When a powered prosthetic knee is fully bent, at 120°, its moving part would strike the frame metal on metal. A cushion is wanted between them.
- At 120° the moving part's flat face lies parallel to a flat shoulder of the frame, 2.5 mm from it. The cushion must just touch there.
- The face bears from 52 to 63 mm from the knee's axis, measured along the face, whose plane passes 25.5 mm beside the axis.
- The shoulder runs from 44 to 68 mm from the axis, measured the same way, is 20 mm wide and 7 mm thick. A seat may be cut into it to suit.
- The drive can push with 85 N·m.
- Oil mist from a chain nearby; thousands of touches.
- It must not creep out of its place.
- Quantity: ten a year.

85 N·m at 57.5 mm is 1.5 kN. On the 11 by 20 mm that actually touches, this makes 6.7 MPa, so I choose a hard polyurethane; soft rubber would be squeezed flat.

A 2.5 mm layer stuck on the shoulder would be stiff and would peel. I make the pad 6.4 mm thick instead and sink 3.9 mm of it, which leaves 3.1 mm of the shoulder behind. Its outline is a slot shape: a 14 mm flat with full round ends, 20.4 mm long in all. The ends are widest 0.7 mm below the shoulder's surface, so a seat of the same outline closes over them by a little under 0.1 mm. Bonding does the rest.

The pad is 20 mm wide, like the shoulder. With one outline throughout, it is simply milled from plate, without a mould.

The model, in FreeCAD:

```python
"""Knee stop pad.

The origin is the middle of the outline, at one side of the pad; it lies 57 mm from the knee's axis, measured along the shoulder.
X runs along the shoulder, Y through the pad's thickness, Z across its width.
"""

import FreeCAD as App
import Part
from FreeCAD import Vector


ROOM_X = 20
PAD_THICK = 6.4
KNEE_PAD = (14, ROOM_X)


def pad_outline(size):
    x, r = size[0] / 2, PAD_THICK / 2
    edges = [
        Part.LineSegment(Vector(-x, -r, 0), Vector(x, -r, 0)).toShape(),
        Part.Arc(Vector(x, -r, 0), Vector(x + r, 0, 0), Vector(x, r, 0)).toShape(),
        Part.LineSegment(Vector(x, r, 0), Vector(-x, r, 0)).toShape(),
        Part.Arc(Vector(-x, r, 0), Vector(-x - r, 0, 0), Vector(-x, -r, 0)).toShape(),
    ]
    return Part.Face(Part.Wire(edges))


size = KNEE_PAD

pad = pad_outline(size).extrude(Vector(0, 0, size[1]))

result = pad
Part.show(result)
```
